- Front frame of a 7-inch touchscreen on a laboratory instrument. It carries the display and is what users pull to slide the screen sideways, with about 6 N.
- Datum: centre of the front face.
- Touch glass: 176 x 118 x 1.1 mm, to lie flush with the front so that nothing collects round it. The display module, 163 x 104 mm, is bonded to its back. A post on the module is screwed to the rear case, 48 mm below the centre and 13.5 mm behind the front.
- Rear case: 194 x 123 mm outline with 10 mm corners, meeting the frame 7.5 mm behind the front. It brings 2.2 mm self-tapping screws at x ±91, y ±40 mm. Their seats end 6.5 mm behind the front and their tips 2 mm behind it.
- Touches of 5 N anywhere on the glass.
- The sliding pull should act low on the frame.
- Gloved hands; wipes with ethanol or dilute bleach.
- Yearly number: 3,000.

A shallow tray in PC-ABS does this in one moulding, drawn straight out of the tool from front and back. The outer walls are about 2 mm thick and lean 2° for release.

The glass lies in a recess 176.6 x 118.6 mm and 1.25 mm deep: 1.1 for the glass and 0.15 for adhesive. The glass needs 0.3 mm of play all round to go in. Left open, that gap would be 1.25 mm deep and collect spills and dirt, so it is filled flush with neutral-cure silicone once the adhesive has set. The silicone is an alkoxy type, because oxime types can craze the polycarbonate in PC-ABS. It bears wipes with ethanol and dilute bleach. Behind the glass the opening is only 164 x 105 mm, enough for the module. That leaves a ledge at least 6 mm wide all round, which carries the glass and takes the touches.

Four bosses of 5 mm stand at the screw places with 1.8 mm holes. The holes end 1.4 mm short of the front, so no screw shows.

For the pull, each side has six grooves, 1.9 mm wide, that run from front to back at a 2.5 mm pitch. They sit 42.5 mm below the centre, where a sideways pull has less leverage to tip the instrument.

The model, in build123d:

```python
"""Bezel. The centre of its front face lies at (0, 51, -23); y runs up the screen and z to the rear."""

import math
from functools import cache
from build123d import *

WALL = 2.5
DRAFT = 1
CASE_W, CASE_H, CASE_R, CASE_Y, CASE_BACK, CASE_FRONT = 194, 123, 10, 51, -13, -23
CASE_SEAM = CASE_BACK - WALL
CASE_SCREWS = [(x, CASE_Y + y) for x in (-91, 91) for y in (-40, 40)]
CASE_SEAT = CASE_BACK - 1.5
GLASS_W = 176
GLASS_H = 118
GLASS_T = 1.1
LCD_W = 163
LCD_H = 104
GLASS_BOND = 0.15  # sets with the case screwed shut, and so takes up the scatter of glass, module, post and case


def tan(degrees):
    return math.tan(math.radians(degrees))


def block(size_x, size_y, z0, z1, at=(0, 0), radius=0, taper=DRAFT):
    """A block of that size at z0, which narrows toward z1."""
    with BuildPart() as part:
        with BuildSketch():
            RectangleRounded(size_x, size_y, radius) if radius else Rectangle(size_x, size_y)
        extrude(amount=abs(z1 - z0), taper=taper)
    return Pos(*at, z0) * Rot(180 * (z1 < z0), 0, 0) * part.part


def pin(d, z0, z1, at=(0, 0), taper=0):
    """A round of that size at z0, which narrows toward z1."""
    h = abs(z1 - z0)
    solid = Solid.make_cone(d / 2, d / 2 - h * tan(taper), h) if taper else Solid.make_cylinder(d / 2, h)
    return Pos(*at, z0) * Rot(180 * (z1 < z0), 0, 0) * solid


@cache
def bezel_room():
    ledge = CASE_FRONT + GLASS_T + 2
    with BuildPart() as room:
        add(block(CASE_W - 4, CASE_H - 4, CASE_SEAM, ledge, (0, CASE_Y), CASE_R - 2, 2))
        add(block(LCD_W + 1, LCD_H + 1, ledge, ledge - 2, (0, CASE_Y), 1, 0))
        for at in CASE_SCREWS:
            add(pin(5, ledge, CASE_SEAT - 2, at, DRAFT), mode=Mode.SUBTRACT)
            add(pin(1.8, CASE_SEAT - 2, CASE_FRONT + 1.4, at, 0.5))
    return room.part


with BuildPart() as bezel:
    add(block(CASE_W, CASE_H, CASE_SEAM, CASE_FRONT, (0, CASE_Y), CASE_R, 2))
    fillet(bezel.edges().group_by(Axis.Z)[0], 0.8)
    add(bezel_room(), mode=Mode.SUBTRACT)
    # Recess for the glass; the gap of 0.3 round it is filled flush with silicone
    add(block(GLASS_W + 0.6, GLASS_H + 0.6, CASE_FRONT, CASE_FRONT + GLASS_T + GLASS_BOND, (0, CASE_Y), 0.8, 0), mode=Mode.SUBTRACT)
    with Locations((0, 8.5)), GridLocations(CASE_W, 2.5, 2, 6):  # grip slots
        add(pin(1.9, CASE_FRONT, CASE_SEAM - 1, taper=2), mode=Mode.SUBTRACT)

result = bezel.part
```
